A picking robot's arm stands on this piece, which also houses the arm's first joint and its plugs. Datum: centre of the underside, x forward, z up.

- Below: a plate with four M10 threads on a 160 mm square, and two 6 mm dowels, 6 mm proud, at (56, 80) and (-56, -80).
- Joint, lowered in from above: case 110 mm across, 51.5 mm from the top face to its mounting lip. Below that come a 92 mm pilot and a motor with leads, down to z = 50. Six M4 screws on a 102 mm circle; one 4 mm dowel.
- Top face at z = 195: the next link, 134 mm across, turns 1 mm above it, and its rubber lip runs on the face.
- Rear: M20 and M12 cable plugs and a 100 x 10 mm light, all wired by hand.
- Covers on the plug box, each held by four M3 screws: a plate on the rear, which the plugs pass through (screws 84 x 44 mm apart), a lid on top (14 x 88 mm) and a lid on the right side (20 x 38 mm). Each lid closes a 14 mm hole.
- Round the top: a rubber trim ring 4 mm high, stretched onto a 131 mm seat.

Loads: 220 N m bending, 150 N m twist. Damp air. Ten a year.

Column and plug box share one hollow, so I cast them and the foot as one piece in A356, in sand round a single core. Ten a year pay for a pattern, not for a die.

The wall is 5 mm. In the round column 220 N m makes only about 3 MPa, so pouring sets the wall, not strength. The joint hangs on an inner ledge 8 mm thick. As cast it is 10 mm, thicker than the wall that feeds it, so the foundry must chill it.

The column widens from 134 mm at the top to a foot 192 mm square and 13 mm thick, which leaves the bolts outside the column. One dowel goes in a reamed hole. The other goes in a slot 8 mm long and 6.05 mm wide that points at the first, so a small error in their 195 mm distance can't jam the base.

The underside is open for wiring. Top and foot carry 2 mm of stock for milling.

CAD program (FreeCAD, mm):

```python
"""Arm base."""

import math

import FreeCAD as App
import Part
from FreeCAD import Vector

PITCH = {3: 0.5, 4: 0.7, 12: 1, 20: 1.5}
CLEAR = {10: 11}
LEAD_IN = 0.5
PILOT_PLAY = 0.05
SHOULDER_H = 404
STOCK = 2
JOINT_GAP = 1
BAND_T = 1.5
LEDGE_T = 8
MODULE_TURN = -30

# The joint module that the base houses; heights are from the base's top face
GEAR_D, PILOT_D = 110, 92
MOUNT_PCD, MOUNTS, MOUNT = 102, 6, 4
LEDGE_Z = -(5 + 30 + 6 + 4 + 6.5)  # gap, gear, sensor, plate and lip

SHOULDER_LINK_END = 208
BASE_H = SHOULDER_H - SHOULDER_LINK_END - JOINT_GAP
BASE_FLARE = [(94, 10), (90, 50), (84, 84), (77, 120), (70.5, 160), (67.3, 190), (67, 200)]  # radius, height
BASE_FOOT, BASE_FOOT_T, BASE_BOLTS, BASE_RING, BASE_WALL = 192, 13, 160, 6, 5
BASE_STEP_Z, BASE_STEP = 55, 1.5
BASE_DOWELS, BASE_DOWEL = [(56, 80), (-56, -80)], (6, 12)
BASE_DOWEL_DEPTH, BASE_SLOT = BASE_DOWEL[1] / 2 + 1, (8, BASE_DOWEL[0] + PILOT_PLAY)  # the base takes the first dowel in a hole, and the second in a slot of this length and width
BOX_X, BOX_W, BOX_H, BOX_SLOPE, BOX_DRAFT, PLUG_Y, PLUG_Z = -172, 120, 72, 15, 2, -25, 44
LID_X = -132
LID_Z = 36
LID_HOLES = (20, 38)
REAR_PLATE_Z = 36
REAR_PLATE_HOLES = (84, 44)
SIGNAL_AT = (-40, -8)
TOP_LID_X = -133
TOP_LID_HOLES = (14, 88)
STRIP_X = -112
SLOPE, DRAFT = math.radians(BOX_SLOPE), math.radians(BOX_DRAFT)


def polar(r, angle, z=0):
    return (r * math.cos(math.radians(angle)), r * math.sin(math.radians(angle)), z)


def circle_of(pcd, count, first, z=0):
    return [polar(pcd / 2, first + 360 * k / count, z) for k in range(count)]


def corners(a, b, x=0, y=0, z=0):
    return [(x + u * a / 2, y + v * b / 2, z) for u in (-1, 1) for v in (-1, 1)]


def facing(at, x_dir, z_dir):
    """A place whose Z points along z_dir."""
    return App.Placement(at, App.Rotation(x_dir, z_dir.cross(x_dir), z_dir, "ZXY"))


def turned(section):
    """The solid of a half section [(radius, height), ...] about Z."""
    points = [Vector(r, 0, z) for r, z in section]
    face = Part.Face(Part.makePolygon(points + points[:1]))
    return face.revolve(Vector(0, 0, 0), Vector(0, 0, 1), 360)


def ring(r_in, r_out, z0, z1):
    return turned([(r_in, z0), (r_out, z0), (r_out, z1), (r_in, z1)])


def bore(point, d, depth, kind="plain", place=App.Placement()):
    """The room that a hole takes, down from a point of a place, with its drill's point; kind: plain, tap or ream."""
    r, core, deep = d / 2, d / 2, depth
    if kind == "tap":
        core, deep = round(d - PITCH[d] + 0.01, 1) / 2, depth + 2 * PITCH[d]
    elif kind == "ream":
        core, deep = (d - 0.2) / 2, depth + 0.5
    pilot = [(core, -depth), (core, -deep)] if core < r else []
    tool = turned([(0, 0), (r, 0), (r, -depth), *pilot, (0, -deep - 0.6 * core)])
    at = place * App.Placement(Vector(*point), App.Rotation())
    return tool.transformed(at.toMatrix())


def tapped(points, d, depth, place=App.Placement()):
    return [bore(p, d, depth, "tap", place) for p in points]


BOX_REAR = facing(Vector(BOX_X + PLUG_Z * math.tan(SLOPE), PLUG_Y, PLUG_Z), Vector(0, -1, 0), Vector(-math.cos(SLOPE), 0, math.sin(SLOPE)))
REAR_PLATE_AT = (PLUG_Y, (REAR_PLATE_Z - PLUG_Z) / math.cos(SLOPE))  # from the plug, on the box's rear
BOX_SIDE = facing(Vector(LID_X, -BOX_W / 2 + LID_Z * math.tan(DRAFT), LID_Z), Vector(1, 0, 0), Vector(0, -math.cos(DRAFT), math.sin(DRAFT)))


def base_body(wall, z0):
    """The flared column and the connector box behind it, from z0 up; with a wall, the room inside them."""
    sections = []
    for z in (z0, BOX_H - wall):
        rear = BOX_X + wall + z * math.tan(SLOPE)
        half = BOX_W / 2 - wall - z * math.tan(DRAFT)
        sections.append(Part.makePolygon([Vector(rear, -half, z), Vector(0, -half, z), Vector(0, half, z), Vector(rear, half, z), Vector(rear, -half, z)]))
    box = Part.makeLoft(sections, True, True)
    box = box.makeFillet(9 - wall, [e for e in box.Edges if e.CenterOfMass.z > z0 + 1 and e.CenterOfMass.x < -1])

    flare = [Vector(r - wall, 0, z) for r, z in BASE_FLARE]
    spline = Part.BSplineCurve()
    spline.interpolate(flare)
    rest = Part.makePolygon([flare[-1], Vector(0, 0, flare[-1].z), Vector(0, 0, z0), Vector(flare[0].x + 0.5, 0, z0), flare[0]])
    column = Part.Face(Part.Wire([spline.toShape()] + rest.Edges)).revolve(Vector(0, 0, 0), Vector(0, 0, 1), 360)
    return column.fuse(box).removeSplitter()


def rounded_square(side, r, z):
    a, b = side / 2, side / 2 - r
    m = b + r * math.sqrt(0.5)
    line = Part.LineSegment(Vector(a, -b, z), Vector(a, b, z)).toShape()
    arc = Part.Arc(Vector(a, b, z), Vector(m, m, z), Vector(b, a, z)).toShape()
    return Part.Wire([e.rotated(Vector(0, 0, 0), Vector(0, 0, 1), 90 * k) for k in range(4) for e in (line, arc)])


def base_skin():
    height = BASE_FOOT_T + STOCK
    inset = height * math.tan(math.radians(2))
    foot = Part.makeLoft([rounded_square(BASE_FOOT, 14, -STOCK), rounded_square(BASE_FOOT - 2 * inset, 14 - inset, BASE_FOOT_T)], True, True)
    # the step's upper corner has a chamfer of 1 along each side
    low, high = BASE_FLARE[0][0] + BASE_STEP, BASE_FLARE[1][0] + BASE_STEP
    share = 1 / math.dist((low, 0), (high, BASE_STEP_Z))
    step = turned([(0, 0), (low, 0), (high + (low - high) * share, BASE_STEP_Z * (1 - share)), (high - 1, BASE_STEP_Z), (0, BASE_STEP_Z)])
    skin = foot.fuse(base_body(0, -STOCK)).removeSplitter().fuse(step).removeSplitter()
    return skin.common(Part.makeBox(400, 400, BASE_H, Vector(-200, -200, 0)))


def base_room():
    z = BASE_H + LEDGE_Z
    ledge = ring(PILOT_D / 2 - STOCK, 2 * BASE_FLARE[3][0], z - LEDGE_T, z + STOCK)
    return base_body(BASE_WALL, -2 * STOCK).cut(ledge)


def base_cuts():
    """The room that is milled for the drive, its pilot with a lead-in, and the ring."""
    r, z, pilot = BASE_FLARE[-1][0], BASE_H + LEDGE_Z, PILOT_D / 2
    return [
        Part.makeCylinder(GEAR_D / 2 + 0.5, -LEDGE_Z, Vector(0, 0, z)),
        turned([(0, z), (0, z - LEDGE_T - 1), (pilot, z - LEDGE_T - 1), (pilot, z - LEAD_IN), (pilot + LEAD_IN, z)]),
        ring(r - BAND_T, r + 5, BASE_H - BASE_RING, BASE_H),
    ]


def base_slot(grow=0, z=0):
    """It points at the first dowel, so it clocks the base and leaves the dowels' distance free."""
    (x0, y0), (x1, y1) = BASE_DOWELS
    length, width = BASE_SLOT
    h, r = (length - width) / 2, width / 2 + grow
    slot = Part.Wire([
        Part.LineSegment(Vector(-h, -r, 0), Vector(h, -r, 0)).toShape(),
        Part.Arc(Vector(h, -r, 0), Vector(h + r, 0, 0), Vector(h, r, 0)).toShape(),
        Part.LineSegment(Vector(h, r, 0), Vector(-h, r, 0)).toShape(),
        Part.Arc(Vector(-h, r, 0), Vector(-h - r, 0, 0), Vector(-h, -r, 0)).toShape(),
    ])
    turn = App.Rotation(Vector(0, 0, 1), math.degrees(math.atan2(y0 - y1, x0 - x1)))
    return slot.transformed(App.Placement(Vector(x1, y1, z), turn).toMatrix())


def base_holes():
    z = BASE_H + LEDGE_Z
    holes = tapped(circle_of(MOUNT_PCD, MOUNTS, 180 / MOUNTS + MODULE_TURN, z), MOUNT, LEDGE_T + 3)
    # for the dowel that clocks the module
    holes.append(bore(polar(MOUNT_PCD / 2, MODULE_TURN, z), MOUNT, LEDGE_T + 1, "ream"))

    holes += [bore(p, CLEAR[10], BASE_FOOT_T + 1) for p in corners(BASE_BOLTS, BASE_BOLTS, z=BASE_FOOT_T)]
    from_below = App.Placement(Vector(*BASE_DOWELS[0], 0), App.Rotation(Vector(1, 0, 0), 180))
    holes.append(bore((0, 0, 0), BASE_DOWEL[0], BASE_DOWEL_DEPTH, "ream", from_below))

    holes += tapped([(0, 0, 0)], 20, BASE_WALL + 3, BOX_REAR)
    holes += tapped([(*SIGNAL_AT, 0)], 12, BASE_WALL + 3, BOX_REAR)
    holes += tapped(corners(*REAR_PLATE_HOLES, *REAR_PLATE_AT), 3, BASE_WALL + 2, BOX_REAR)

    holes += tapped(corners(*TOP_LID_HOLES, TOP_LID_X, z=BOX_H), 3, BASE_WALL + 2)
    holes += [bore((x, 0, BOX_H), d, BASE_WALL + 1) for x, d in ((TOP_LID_X, 14), (STRIP_X, 6))]

    holes += tapped(corners(*LID_HOLES), 3, BASE_WALL + 2, BOX_SIDE)
    holes.append(bore((0, 0, 0), 14, BASE_WALL + 1, place=BOX_SIDE))
    return holes


def make_arm_base():
    base = base_skin().cut(base_room())
    for cut in base_cuts():
        base = base.cut(cut)
    base = base.cut(base_holes())
    base = base.cut(Part.Face(base_slot()).extrude(Vector(0, 0, BASE_DOWEL_DEPTH)))
    base = base.cut(Part.makeLoft([base_slot(LEAD_IN), base_slot(0, LEAD_IN)], True, True))
    return base.removeSplitter()


result = make_arm_base()
Part.show(result)
```
